Between a motor's rear shield and its encoder cover sits a flange that holds the encoder's torque spring and the signal socket. z runs rearward from the shield's face, y up; mm.

- Shield: lip 99.9 across, 3 high. On a 120 circle: four M5 threads at 45°, a 4 mm pin at 270° standing 4 out, and a 7 mm sensor coupler at 100°.
- Inside: bearing retainer 88 across, its screw heads up to z = 21.5; shaft tail 24 across, up to z = 32.
- Torque spring: two M3 screws on an 82 circle at 0° and 180°, seated at z = 35.
- Cover: joint at z = 38.2, 156 across, corners folded in to (52, 52); M4 screws at (68, 32) and at each quarter turn.
- Signal socket: M20 x 1.5 at x = 22, z = 20, seat y = 76.5, 28 across.
- Water jets outside (IP65).
- 5,000 a year.

The shape is a thin box with a raised centre. A380 die casting gives it in one piece, with walls and floor of 4 mm. The joint faces, the 100 mm pilot bore and the socket's seat are machined.

A hat rises over the bearing retainer. Its underside is at z = 24, 2.5 mm above the screw heads, and its hole, 30 mm at the wide end, clears the shaft tail by at least 2.7 mm all round. Two posts on the hat carry the torque spring at z = 35.

The groove for a 2 mm O-ring is 1.6 mm deep, which squeezes the ring by 20 per cent. It runs at 134 mm diameter, outside the M5 screws, so these need no seals of their own.

The cover's M4 threads are 7.2 mm long. Pockets cored from the front, 31 mm deep, keep the metal behind them thin. Under the signal socket the wall is thickened to hold its thread.

CAD program (CadQuery, mm):

```python
"""Encoder flange."""

from math import cos, radians, sin, sqrt, tan
import cadquery as cq

front_length = 46
sheet, sheets = 0.5, 152  # laminations; a stack is made up to its length under the press, within half a sheet
stack_length = sheet * sheets
end_plate_t = 2  # a steel plate is welded to each end of the stack
stator_length = stack_length + 2 * end_plate_t
rear_length = 60
rear_at = front_length + stator_length
neck_at = rear_at + rear_length
cover_at = 225
gasket_gap = 0.8
neck_length = cover_at - gasket_gap - neck_at
lead_in = 0.5
stock = 0.6
short_draft = 3
floor_r = 1.5
root_r = 0.8
lip_d = 100
neck_pcd = 120
diagonals = (45, 135, 225, 315)
pin_angle = 270
pin_d = 4
pin_hole = pin_d + 0.2
lead_angle, lead_hole = 100, 8
cover_half, fold, fold_angle = 78, 52, 28
shoulder_r, fold_r = 8, 10
neck_parting, neck_step = 26, 0.6
neck_wall, neck_floor = 4, 4
hat_d, hat_top, hat_t, hat_hole = 107, 27.5, 3.5, 30
post_pcd, post_d, post_top = 82, 9, 35
neck_ring, neck_groove = (132, 2), (2.8, 1.6)  # O-ring and its groove
cover_screw_xy, cover_boss = (68, 32), 7.5
notch_xy, notch_boss, notch_depth = (67, 30), 6.5, 5
lobe_pocket, lobe_pocket_depth = 10, 31
signal_xz, signal_seat, signal_seat_d, signal_thread = (22, 20), 76.5, 28, 20
signal_pad = (8, 70.5)
cover_draft = 1.4
clearance = {3: 3.4, 4: 4.5, 5: 5.5}


def polar(r, angle):
    return r * cos(radians(angle)), r * sin(radians(angle))


def slope(angle):
    return tan(radians(angle))


def turned(corners, angle):
    c, s = polar(1, angle)
    return [(x * c - y * s, x * s + y * c, *r) for x, y, *r in corners]


def repeated(corners, count):
    return [corner for k in range(count) for corner in turned(corners, k * 360 / count)]


def rounding(before, corner, after):
    """Start, middle and end of the arc that rounds a corner (x, y, radius); the corner alone if it is sharp."""
    point = cq.Vector(*corner[:2])
    if not any(corner[2:]):
        return [point]
    a, b = ((cq.Vector(*other[:2]) - point).normalized() for other in (before, after))
    opening, r = a.getAngle(b) / 2, corner[2]
    return [point + a * (r / tan(opening)), point + (a + b).normalized() * (r / sin(opening) - r), point + b * (r / tan(opening))]


def outline(corners, plane="XY", z=0):
    """A closed wire through corners (x, y) or (x, y, radius)."""
    arcs = [rounding(corners[k - 2], corners[k - 1], corners[k]) for k in range(len(corners))]
    last = arcs[-1][-1]
    wire = cq.Workplane(plane, origin=(0, 0, z)).moveTo(last.x, last.y)
    for arc in arcs:
        if (arc[0] - last).Length > 1e-6:
            wire = wire.lineTo(arc[0].x, arc[0].y)
        if len(arc) == 3:
            wire = wire.threePointArc((arc[1].x, arc[1].y), (arc[2].x, arc[2].y))
        last = arc[-1]
    return wire.close()


def revolved(corners):
    """A half section (radius, z), revolved about Z."""
    return outline(corners, "XZ").revolve(360, (0, 0, 0), (0, 1, 0))


def drafted(corners, start, end, angle):
    """The outline drawn from z = start to z = end, narrowing by the draft angle."""
    return outline(corners, z=start).extrude(end - start, taper=angle)


def placed(tool, points):
    return cq.Workplane("XY").pushPoints(points).eachpoint(lambda loc: tool.val().moved(loc))


def cylinders(points, d, start, end):
    return cq.Workplane("XY", origin=(0, 0, start)).pushPoints(points).circle(d / 2).extrude(end - start)


def bolt_circle(pcd, angles):
    return [polar(pcd / 2, angle) for angle in angles]


def flank_y(x, inset):
    """Where the folded-in corner of the cover, moved in by inset, crosses x."""
    return fold - inset / cos(radians(fold_angle)) - (x - fold) * slope(fold_angle)


def folded_quarter(inset):
    side, middle = cover_half - inset, flank_y(0, inset) / (1 + slope(fold_angle))
    return [(side, flank_y(side, inset), shoulder_r - inset), (middle, middle, fold_r + inset), (flank_y(side, inset), side, shoulder_r - inset)]


def folded(inset=0):
    """Outline of the encoder flange and the cover."""
    return repeated(folded_quarter(inset), 4)


def folded_room(wall, boss_r=cover_boss):
    """Their inside: it passes round one screw boss in each quarter."""
    x, y = cover_screw_xy
    around = [(cover_half - wall, y - boss_r, 3.4), (x - boss_r - 1.5, y - boss_r, boss_r - 1), (x - boss_r + 2.5, flank_y(x - boss_r + 2.5, wall), 3.4)]
    return repeated(around + folded_quarter(wall)[1:], 4)


def cone(d, start, end, angle, end_r=0):
    """A core pin, d across at z = start and narrowing from there, with a radius round its far end."""
    return revolved([(0, start), (d / 2, start), (d / 2 - abs(end - start) * slope(angle), end, end_r), (0, end)])


def boss(d, root, top, angle=short_draft, blend=root_r):
    """A round boss, d across at z = root, where it blends into the floor."""
    r, foot, under = d / 2, d / 2 + blend + 0.2, root - 1
    return revolved([(0, under), (foot, under), (foot, root), (r, root, blend), (r - (top - root) * slope(angle), top), (0, top)])


neck_screws = bolt_circle(neck_pcd, diagonals)
cover_screws = repeated([cover_screw_xy], 4)
posts = bolt_circle(post_pcd, (0, 180))
pin_xy, lead_xy = bolt_circle(neck_pcd, (pin_angle, lead_angle))


def on_top(xz, y):
    """A plane on a connector's seat: Z points up, X to the rear."""
    return cq.Plane(origin=(xz[0], y, xz[1]), xDir=(0, 0, 1), normal=(0, 1, 0))


def neck_room():
    """The wall is thickened under the signal connector."""
    room, (pad_x, pad_y) = folded_room(neck_wall), signal_pad
    return room[:4] + [(flank_y(pad_y, neck_wall), pad_y, 4), (pad_x, pad_y, 3), (pad_x - 4, cover_half - neck_wall, 4)] + room[5:]


def notch(start, end, angle):
    """A square corner that stops at the round screw boss."""
    (x, y), (boss_x, boss_y) = notch_xy, cover_screw_xy
    arc_x = boss_x + sqrt(notch_boss**2 - (y - boss_y) ** 2)
    arc_y = boss_y + sqrt(notch_boss**2 - (x - boss_x) ** 2)
    mid_x, mid_y = polar(notch_boss, 45)
    return (
        cq.Workplane("XY", origin=(0, 0, start))
        .moveTo(x, arc_y)
        .lineTo(x, y + 20)
        .lineTo(x + 20, y + 20)
        .lineTo(x + 20, y)
        .lineTo(arc_x, y)
        .threePointArc((boss_x + mid_x, boss_y + mid_y), (x, arc_y))
        .close()
        .extrude(end - start, taper=angle)
    )


def encoder_flange_casting():
    top, hat_r, under = neck_length + stock, hat_d / 2, hat_top - hat_t
    ring_r, (groove_w, groove_depth) = sum(neck_ring) / 2, neck_groove
    casting = (
        drafted(folded(), neck_parting, top, cover_draft)
        .union(drafted(folded(neck_step), neck_parting, -stock, 1))
        .cut(drafted(neck_room(), top, neck_floor, 1.7).faces("<Z").edges().fillet(floor_r))
    )
    corner = notch(top, neck_length - notch_depth, 4)
    for k in range(4):
        casting = casting.cut(corner.rotate((0, 0, 0), (0, 0, 1), 90 * k))
    # hat over the rear bearing, with the posts for the torque spring
    casting = (
        casting.union(revolved([(0, neck_floor), (hat_r + 1.2, neck_floor), (hat_r, neck_floor + 1.2), (hat_r - 0.9, hat_top, 4.5), (0, hat_top)]))
        .cut(cone(lip_d - 0.8, -stock, under, 2.2, floor_r))
        .cut(cone(hat_hole, hat_top, under, 5))
        .union(placed(boss(post_d, hat_top, post_top + stock, 3.5), posts))
    )
    # pockets in the lobes, O-ring groove and cored holes
    casting = casting.cut(placed(cone(lobe_pocket, -stock, lobe_pocket_depth, 1.7, root_r), cover_screws))
    casting = casting.cut(revolved([(ring_r - groove_w / 2 - 0.15, -stock), (ring_r + groove_w / 2 + 0.15, -stock), (ring_r + groove_w / 2 - 0.05, groove_depth, 0.4),
                                    (ring_r - groove_w / 2 + 0.05, groove_depth, 0.4)]))
    for places, d in ((neck_screws, clearance[5]), ([lead_xy], lead_hole)):
        casting = casting.cut(placed(cone(d + 2 * (neck_floor + stock) * slope(short_draft), -stock, neck_floor, short_draft), places))
    return casting


flange = encoder_flange_casting().intersect(
    cq.Workplane("XY").box(4 * cover_half, 4 * cover_half, neck_length, centered=(True, True, False))
)
# pilot bore and dowel hole
flange = flange.cut(revolved([(0, 0), (lip_d / 2 + lead_in, 0), (lip_d / 2, lead_in), (lip_d / 2, neck_floor), (0, neck_floor)]))
flange = flange.cut(cylinders([pin_xy], pin_hole, 0, neck_floor))
flange = flange.cut(cylinders(posts, post_d + 2, post_top, post_top + 1))
flange = flange.cut(cylinders(posts, 3, hat_top - hat_t, post_top))
flange = flange.cut(cylinders(cover_screws, 4, lobe_pocket_depth, neck_length))
# seat and thread of the signal connector
seat = on_top(signal_xz, signal_seat)
flange = flange.cut(cq.Workplane(seat).circle(signal_seat_d / 2).extrude(2))
flange = flange.cut(cq.Workplane(seat).circle(signal_thread / 2).extrude(-9))

result = flange
```
